Seal the joint between a motor frame's neck and the terminal box screwed onto it, to IP54. The motor's leads pass through the middle.

With the neck's centre as datum, its rim is 76 mm long and 54 to 56 mm wide, with walls about 4 mm thick. Four M5 screws go through the joint at (±31, ±20.5) into corner bosses. The box's floor is flat. Both faces are die-cast and painted, so expect them to be slightly uneven. The screws close the joint to 0.85 mm, and an earth lead bridges it, so the seal need not conduct.

It lies near a warm motor. One per unit, 10,000 units a year.

Two flat faces and four screws call for a flat sheet. I cut it from 1 mm NBR with a steel-rule die. Closing to 0.85 mm squeezes it by 15%, which takes up uneven castings without pushing the rubber out of the joint.

The outline is 76 x 55 mm, between the neck's widest and narrowest. The ring is 4 mm wide along the sides, like the wall under it. At the corners it widens to surround the screws, so water that creeps into the joint cannot reach their holes, which lead into the box. Round the 5.5 mm holes at least 3.2 mm remains, enough for the die to cut cleanly and for the sheet to be handled without tearing.

The model, in build123d:

```python
"""Neck gasket."""

from build123d import *

GASKET = 1
NECK_L = 76
NECK_W = 56
NECK_SCREWS = [(a, b) for a in (-31, 31) for b in (-20.5, 20.5)]


def room(length, width, screws, reach):
    """The inside of a box whose corners are filled for screws."""
    with BuildSketch() as inside:
        Rectangle(length, 2 * (abs(screws[0][1]) - reach))
        Rectangle(2 * (abs(screws[0][0]) - reach), width)
        fillet(inside.vertices().filter_by(lambda v: abs(v.X) < length / 2 - 1 and abs(v.Y) < width / 2 - 1), reach)
        fillet(inside.vertices().filter_by(lambda v: abs(v.X) > length / 2 - 0.01 or abs(v.Y) > width / 2 - 0.01), 2)
    return inside.sketch


outer = RectangleRounded(NECK_L, NECK_W - 1, 3)
inner = room(NECK_L - 8, NECK_W - 9, NECK_SCREWS, 6)
holes = NECK_SCREWS
d = 5.5

with BuildPart() as sheet:
    with BuildSketch():
        add(outer)
        add(inner, mode=Mode.SUBTRACT)
        with Locations(*holes):
            Circle(d / 2, mode=Mode.SUBTRACT)
    extrude(amount=GASKET)

result = sheet.part
```
